- Job: in a transfer robot's lifting carriage, pass torque from a ball spline's nut to a toothed belt, while the nut slides along its turning shaft.
- Datum: the belt's mid-plane, heights positive upward.
- Belt: T5, 20 mm wide. It drives a 52-tooth pulley, which must turn at half this part's speed. A flanged idler on the belt's back keeps it in line.
- Spline nut: 24 mm outside, 36 mm long, with a keyway for a 3 × 3 × 14 mm key that stands out 1.2 mm. It must not move along the part.
- Support: two bearings, 30 × 42 × 7 mm, side by side from +13 to +27 mm. They already sit in their housing when this part enters from below.
- Room: from −16 to +36 mm.
- Torque: 4 N m peak, in both directions.
- Clean room; 150 a year.

Half speed against 52 teeth means 26 teeth, 40.5 mm over the tips. The belt pulls 4 N m / 20.7 mm = 193 N. One piece carries teeth, journal and nut, so nothing between them can slip.

It is turned from 6061 bar and hobbed over 22 mm, which leaves 1 mm beside each edge of the belt. Above the teeth a 33.5 mm shoulder meets the lower bearing's inner ring. The journal is a plain 30 mm, since the part must slide up through mounted bearings, and a snap ring in a 29 mm groove then holds it.

The nut lies in a 24 mm bore between two inner snap rings, 36 mm apart. Its keyway runs the full 42 mm length so that it can be broached. The thinnest wall is 1.1 mm, where the keyway's corners pass under the outer ring's groove.

The model, in FreeCAD:

```python
"""Spline pulley. Its origin is on its lower face, 11 mm below the belt's mid-plane."""

import math
import FreeCAD as App
import Part
from FreeCAD import Vector


class B6806:
    bore = 30
    width = 7


LEAD_IN = 0.5


class T5:
    pitch = 5
    cord = 0.85  # pitch diameter less outside diameter
    tooth = (2.65, 1.8, 1.2)  # of the belt: width at its root and at its tip, height
    play = 0.02  # of that tooth in its groove
    module = 1.5  # of the hob
    flank = 14.5  # its pressure angle


R4_SMALL = (T5, 26)
SPLINE_NUT = (24, 36)
DECK_Z = 201
TUBE_PULLEY_Z = 163
TUBE_PULLEY_H = 22


def polar(r, angle):
    return Vector(r * math.cos(math.radians(angle)), r * math.sin(math.radians(angle)), 0)


def chamfered(profile):
    """Corners (diameter, z[, chamfer]) of a turned section, as points on the XZ plane."""
    corners, points = [Vector(p[0] / 2, 0, p[1]) for p in profile], []
    for k, (p, here) in enumerate(zip(profile, corners)):
        sides = (corners[k - 1], corners[(k + 1) % len(corners)])
        points += [here + (side - here).normalize() * p[2] for side in sides] if len(p) > 2 else [here]
    return points


def turned(profile):
    """The solid of a turned section, about z."""
    points = chamfered(profile)
    face = Part.Face(Part.makePolygon(points + points[:1]))
    return face.revolve(Vector(0, 0, 0), Vector(0, 0, 1), 360)


def pitch_d(pulley):
    return pulley[0].pitch * pulley[1] / math.pi


def tip_d(pulley):
    return round(pitch_d(pulley) - pulley[0].cord, 2)


def involute(angle):
    return math.tan(angle) - angle


def half_gap(pulley, shift, radius):
    """Half the angle, in radians, that a hobbed groove spans at a radius."""
    (toothing, teeth), angle = pulley, math.radians(pulley[0].flank)
    local = math.acos(min(1, toothing.module * teeth / 2 * math.cos(angle) / radius))
    return (math.pi / 2 - 2 * shift * math.tan(angle)) / teeth + involute(local) - involute(angle)


def hob_shift(pulley):
    """The profile shift at which the hob's groove just takes the belt's tooth."""
    (toothing, teeth), top = pulley, tip_d(pulley) / 2
    root, tip, high = toothing.tooth
    spare = min(half_gap(pulley, 0, r) - (width + toothing.play) / 2 / r for width, r in ((root, top), (tip, top - high)))
    return round(spare * teeth / 2 / math.tan(math.radians(toothing.flank)), 3)


def grooves(pulley, height):
    """The ring that the hob takes off a pulley."""
    # The belt's teeth fit closest at their roots, in the grooves' mouths; the flanks are involute
    (toothing, teeth), shift = pulley, hob_shift(pulley)
    top, root = tip_d(pulley) / 2 + 0.1, toothing.module * (teeth / 2 + shift - 1.25)
    flanks = []
    for k in range(teeth):
        for side in (-1, 1):
            points = [polar(r, 360 * k / teeth + side * math.degrees(half_gap(pulley, shift, r))) for r in (top, (top + root) / 2, root)]
            flanks.append(points[::-side])
    edges = []
    for points, onward in zip(flanks, flanks[1:] + flanks[:1]):
        edges.append(Part.Arc(*points).toShape())
        edges.append(Part.LineSegment(points[-1], onward[0]).toShape())
    core = Part.Face(Part.Wire(edges)).extrude(Vector(0, 0, height))
    return Part.makeCylinder(top + 1, height).cut(core)


DECK_BOSS_H = 2 * B6806.width
SLEEVE_STEP, SLEEVE_H, CLIP = DECK_Z - DECK_BOSS_H - TUBE_PULLEY_Z, 42, (29, 1.5)  # groove of an SW 30 snap ring
SLEEVE_GROOVE = SLEEVE_STEP + DECK_BOSS_H
NUT_RING, NUT_SEAT_Z = (24.8, 1.2), 2.7  # an SB 24 snap ring lies at each end of the spline nut: groove, thickness
NUT_RING_Z = (NUT_SEAT_Z - NUT_RING[1], NUT_SEAT_Z + SPLINE_NUT[1])
KEY, KEYWAY_R = (3, 14), SPLINE_NUT[0] / 2 - 1.8  # parallel key to DIN 6885, in the nut's keyway
SLEEVE_PROFILE = [
    (SPLINE_NUT[0], 0, LEAD_IN), (tip_d(R4_SMALL), 0), (tip_d(R4_SMALL), TUBE_PULLEY_H), (33.5, TUBE_PULLEY_H), (33.5, SLEEVE_STEP), (B6806.bore, SLEEVE_STEP),
    (B6806.bore, SLEEVE_GROOVE), (CLIP[0], SLEEVE_GROOVE), (CLIP[0], SLEEVE_GROOVE + CLIP[1] + 0.1), (B6806.bore, SLEEVE_GROOVE + CLIP[1] + 0.1), (B6806.bore, SLEEVE_H, LEAD_IN),
    (SPLINE_NUT[0], SLEEVE_H),
]
KEYWAY_TOP = KEYWAY_R + KEY[0] + 0.1

pulley = turned(SLEEVE_PROFILE)
pulley = pulley.cut(grooves(R4_SMALL, TUBE_PULLEY_H))
for z in NUT_RING_Z:
    pulley = pulley.cut(Part.makeCylinder(NUT_RING[0] / 2, NUT_RING[1] + 0.1, Vector(0, 0, z - 0.05)))
pulley = pulley.cut(Part.makeBox(KEYWAY_TOP, KEY[0], SLEEVE_H, Vector(0, -KEY[0] / 2, 0)))

result = pulley
Part.show(result)
```
